Each key of a horn has to be pushed back up after the player lets go. The key turns on a 6 mm sleeve, by 12 degrees for a finger and 14.5 degrees for the thumb, and its tip is 66 mm from the pivot. The tip should press back with at least 1.3 N at rest and at most 3 N when fully down. Along the pivot there is room from 7.9 to 15 mm to one side of the key's middle. The key is 6 mm wide near the pivot, and its underside lies 3 mm above the pivot's axis. The fixed abutment is a bar edge 7 mm behind and 2.5 mm below that axis, or on the thumb key a 2 mm pin centred 8.5 mm behind and 3 mm below. Four go in each horn, 4,000 a year, in damp air and sweat.

A torsion spring round the sleeve fits the short room and acts directly on the key. I coil it from 1.2 mm stainless spring wire (301), which stands sweat without plating.

Once fitted, about 4.2 turns at 8 mm mean diameter take 6.9 mm along the pivot, within the 7.1 mm there. The rate is 190,000 x 1.2⁴ / (64 x 8 x 4.18), or 184 N·mm per radian. Set with 32 degrees of preload, it gives 1.6 N at the tip, rising to 2.3 N on the thumb key. Bending stress is then about 880 MPa, before the allowance for curvature.

Pressing the key winds the coil tighter. Its bore, 6.8 mm once fitted, leaves room for that over the 6 mm sleeve. One straight 9 mm leg bears on the abutment. The other runs out beside the key and turns through a 2.4 mm radius to pass beneath it, so that it can't slip off easily.

The program draws the spring as wound, before it is fitted. Wound to its fitted shape it would have no preload, and the tip would press back with nothing at rest. So the hooked leg stands 32 degrees higher than it does under the resting key, which makes 4.1 turns at 8.2 mm mean diameter. Pressing that leg down to pass beneath the key sets the preload.

The part in FreeCAD (millimetres):

```python
"""Lever spring, drawn as wound, before it is fitted.

x runs along the pivot's axis toward the key, from 14.3 mm beside the key's middle. The key points to -y, and z is up."""

import FreeCAD as App
import Part
from FreeCAD import Vector
from math import cos, pi, radians, sin

X = Vector(1, 0, 0)
WIRE = 1.2
COIL_TURNS = 4
PRELOAD = 32  # fitting winds the spring up by this angle, which brings the hooked leg to 98 degrees
SPRING_ANGLES, SPRING_LEGS, SPRING_HOOK_R = (32, 98 - PRELOAD), (9, 8.3, 9), 2.4
SPRING_WIND = 360 * COIL_TURNS + SPRING_ANGLES[1] - SPRING_ANGLES[0]
UNWOUND = 1 + PRELOAD / SPRING_WIND  # the same wire in fewer turns makes a wider coil
COIL_R = 4 * UNWOUND  # 4 once fitted
COIL_PITCH = 1.35 * UNWOUND  # 1.35 once fitted


def spring_points():
    """From the tip of the fixed leg, round the coil on the x axis, to the tip of the hook under the key."""
    def coil(wind):
        a = radians(SPRING_ANGLES[0] + wind)
        return Vector(wind / 360 * COIL_PITCH, COIL_R * cos(a), COIL_R * sin(a))
    way_in, way_out = (Vector(0, -sin(radians(a)), cos(radians(a))) for a in SPRING_ANGLES)
    knee = coil(SPRING_WIND) + way_out * SPRING_LEGS[1]
    hook = [knee + (way_out * sin(a) + X * (1 - cos(a))) * SPRING_HOOK_R for a in (pi / 6, pi / 3, pi / 2)]
    steps = [k / 5 for k in range(1, 6)]
    return [*(coil(0) - way_in * SPRING_LEGS[0] * t for t in steps[::-1]), *(coil(SPRING_WIND * k / 50) for k in range(51)),
            *(coil(SPRING_WIND) + way_out * SPRING_LEGS[1] * t for t in steps), *hook, *(hook[-1] + X * SPRING_LEGS[2] * t for t in steps)]


def guide_points(points):
    """Beside the wire: along x up to the end of the coil, then a quarter turn over the leg to stand square to the hook."""
    a = radians(SPRING_ANGLES[1])
    side = Vector(0, -cos(a), -sin(a))
    turns = [0] * 56 + [pi / 2 * k / 5 for k in range(1, 6)] + [pi / 2] * 8
    return [p + (X * cos(t) + side * sin(t)) * WIRE for p, t in zip(points, turns)]


def spline(points):
    curve = Part.BSplineCurve()
    curve.interpolate(points)
    return curve.toShape()


points = spring_points()
line = spline(points)
guide = spline(guide_points(points))

start = line.FirstParameter
profile = Part.Circle(line.valueAt(start), line.tangentAt(start), WIRE / 2).toShape()

sweep = Part.BRepOffsetAPI.MakePipeShell(Part.Wire([line]))
sweep.setAuxiliarySpine(Part.Wire([guide]), True, 0)
sweep.add(Part.Wire([profile]))
sweep.build()
sweep.makeSolid()

result = sweep.shape()
Part.show(result)
```
